On the deck of a spraying robot, a fogger tilts between two supports; this is one of them, and 100 are needed a year. It stands on a 6 mm base of 5052 aluminium that is 176 mm long fore and aft, with the tilt axis 234 mm above the middle of its top face. The axis runs in a flanged plastic bush, 14 mm outside, with 6 mm of length behind its flange. The fogger's cradle ends 5 mm inside the support's inner face. Someone leaning on the barrel loads the bush with 2.2 kN, mainly downward, of which 0.45 kN acts aft. Rain and disinfectant run over it.

The bush needs 6 mm of support, so a 6 mm plate is the natural start. Bearing pressure in the hole is then 2,200 / (14 × 6) = 26 MPa, which is low for 5052 aluminium. The same alloy as the base lets the two be welded.

The aft pull of 450 N, 234 mm up, bends the foot with 105 N m. With a foot 160 mm long, the section modulus is 25,600 mm³ and the stress about 4 MPa. The long foot mainly gives a long weld and a stiff stand, and it still fits on the 176 mm base.

Above it the sides taper to a 24 mm radius around the axis, leaving 17 mm of metal round the bush. The outline is laser cut, and the bush's hole is drilled undersize and reamed to 14 H7, because the bush is pressed in. Welding comes before painting, and the hole is masked from the paint.

CAD program (OpenSCAD, mm):

```openscad
// Upright, drawn lying flat: x runs fore and aft from the middle of the foot, y up from the base's top face, z through the plate.

$fn = 96;

DECK_Z = 375;
BRIDGE_H = 47;
BRIDGE_TOP = DECK_Z + BRIDGE_H;
TILT_Z = 662;
YOKE_T = 6;
UPRIGHT_FOOT = 160;
UPRIGHT_R = 24;
YOKE_TOP = BRIDGE_TOP + YOKE_T;
TRUNNION_BUSH = [14, 7, 20, 1];

// Holes in the sketch that is being drawn.
module holes(d, points) {
    for (p = points)
        translate(p) circle(d = d);
}

// A tapered plate that stands on its foot and is round about (0, height).
module lug_outline(foot, height, r) {
    hull() {
        polygon([[-foot / 2, 0], [foot / 2, 0], [0, height]]);
        translate([0, height]) circle(r);
    }
}

module upright() {
    linear_extrude(YOKE_T)
        difference() {
            lug_outline(UPRIGHT_FOOT, TILT_Z - YOKE_TOP, UPRIGHT_R);
            holes(TRUNNION_BUSH[0], [[0, TILT_Z - YOKE_TOP]]);
        }
}

upright();
```
